- Carries a 4.8 kg wire feeder behind the elbow of a welding robot.
- Datum: the bracket's top face, x forward from the elbow axis, y left.
- It stands on a small machined pad on the elbow, x −34 to −8 and y −30 to 10, with M6 threads at x −28 and −15, y −22 and 2.
- The feeder sits above on an insulating sheet. Its four bolts, on 110 by 60 centred at x −102, y 0, pass down through insulating bushes 11 mm outside, with collars 17 mm across underneath.
- Quick arm moves double the feeder's weight, which acts about 40 mm behind the middle of its bolts.
- A wire harness passes the pad on its left and needs tying there. The welding supplies need a tie near the rear.
- 400 a year, in spatter and dust.

All the load hangs behind one small pad, so the bracket is a cantilever. I cut it from 5 mm S235 by laser and bend both cheeks down into a channel. The cheeks are 66 mm deep under the feeder and taper to 26 mm at the front and 30 mm at the back.

Only a flat tongue, 64 mm wide, reaches over the pad, so that is the place to check. At the rear screws, 4.8 kg at 2 g is 94 N on a 114 mm lever, or 10.7 N m. The bracket's own 1 kg adds 20 N on 71 mm, or 1.4 N m. The pad holds only 40 mm of the tongue's width, so I count no more than that: less two holes, 26.8 × 5 mm with a modulus of 112 mm³. The 12.1 N m gives about 108 MPa there, under half the yield of 235 MPa.

The channel is 102 mm wide. Its bends begin 41 mm from the middle, and the bush collars reach 38.5, so they bear on flat metal. The feeder's holes are 11.2 mm for the bushes. Their edges lie 5.4 mm from the bends, nearer than the usual 10 mm that keeps a hole round, and the bushes have only 0.2 mm of play. So the laser cuts these holes at 9 mm, and they are drilled to 11.2 mm after bending, which leaves the drill 1.1 mm all round to clean up what the bend pulls. The model shows the finished holes, so the flat pattern for the laser needs the 9 mm put in. A 6 mm hole beside the pad and 7 mm holes in the cheeks take the ties.

The model, in FreeCAD:

```python
"""Feeder bracket. A channel with a tongue for the elbow's pad; its top is at z = 0."""

import FreeCAD as App
import Part
from FreeCAD import Vector

UP = Vector(0, 0, 1)
LEFT = Vector(0, 1, 0)
CLEARANCE = {3: 3.4, 4: 4.5, 5: 5.5, 6: 6.6, 8: 9, 10: 11}


def corners(at, size):
    return [Vector(at) + Vector(i * size[0] / 2, j * size[1] / 2, 0) for i in (-1, 1) for j in (-1, 1)]


ELBOW_PAD_TAPS = [(x, y) for x in (-28, -15) for y in (-22, 2)]
ELBOW_PAD_TAP_D = 6
BRACKET_GAUGE, BRACKET_FRONT, BRACKET_TONGUE, BRACKET_HALF = 5, -7, 32, 51
BRACKET_CHEEK = [(-168, 30), (-134, 66), (-108, 66), (-37, 26)]  # x, drop below the bracket's top
TIE_HOLE = (-16, 24)
CHEEK_HOLE = (-146, 27, 7)  # x, drop, diameter: for the tie of the welding supplies
FEEDER_X = -102
FEEDER_HOLES = (110, 60)
FEEDER_BUSH_D = 11
FEEDER_BOLTS = corners((FEEDER_X, 0, 0), FEEDER_HOLES)
FEEDER_BOLT_D = FEEDER_BUSH_D + 0.2  # finished size: laser-cut at 9, drilled after bending


def rounded_block(length, half_width, height, x, top, radius):
    """A block along x whose two long top edges are rounded."""
    block = Part.makeBox(length, 2 * half_width, height, Vector(x, -half_width, top - height))
    edges = [e for e in block.Edges
             if abs(e.CenterOfMass.z - top) < 1e-6 and abs(abs(e.CenterOfMass.y) - half_width) < 1e-6]
    return block.makeFillet(radius, edges)


def drill(x, y, d):
    """A cutter for a hole down through the top plate."""
    return Part.makeCylinder(d / 2, BRACKET_GAUGE + 2, Vector(x, y, -BRACKET_GAUGE - 1), UP)


t, half, (back, _), (front, _) = BRACKET_GAUGE, BRACKET_HALF, BRACKET_CHEEK[0], BRACKET_CHEEK[-1]

channel = rounded_block(front - back, half, 80, back, 0, 2 * t)
channel = channel.cut(rounded_block(front - back, half - t, 80, back, -t, t))

points = [(back, 1), *[(x, -drop) for x, drop in BRACKET_CHEEK], (front, 1)]
points = [Vector(x, -half - 1, z) for x, z in points]
cheek = Part.Face(Part.makePolygon(points + points[:1])).extrude(Vector(0, 2 * (half + 1), 0))
channel = channel.common(cheek)

tongue = Part.makeBox(BRACKET_FRONT - front, 2 * BRACKET_TONGUE, t, Vector(front, -BRACKET_TONGUE, -t))
tongue = tongue.makeFillet(5, [e for e in tongue.Edges
                               if abs(e.CenterOfMass.x - BRACKET_FRONT) < 1e-6
                               and abs(e.CenterOfMass.z + t / 2) < 1e-6])
bracket = channel.fuse(tongue).removeSplitter()

holes = [drill(x, y, CLEARANCE[ELBOW_PAD_TAP_D]) for x, y in ELBOW_PAD_TAPS]
holes.append(drill(*TIE_HOLE, 6))
holes += [drill(p.x, p.y, FEEDER_BOLT_D) for p in FEEDER_BOLTS]
holes.append(Part.makeCylinder(CHEEK_HOLE[2] / 2, 2 * (half + 1),
                               Vector(CHEEK_HOLE[0], -half - 1, -CHEEK_HOLE[1]), LEFT))
for hole in holes:
    bracket = bracket.cut(hole)

result = bracket
Part.show(result)
```
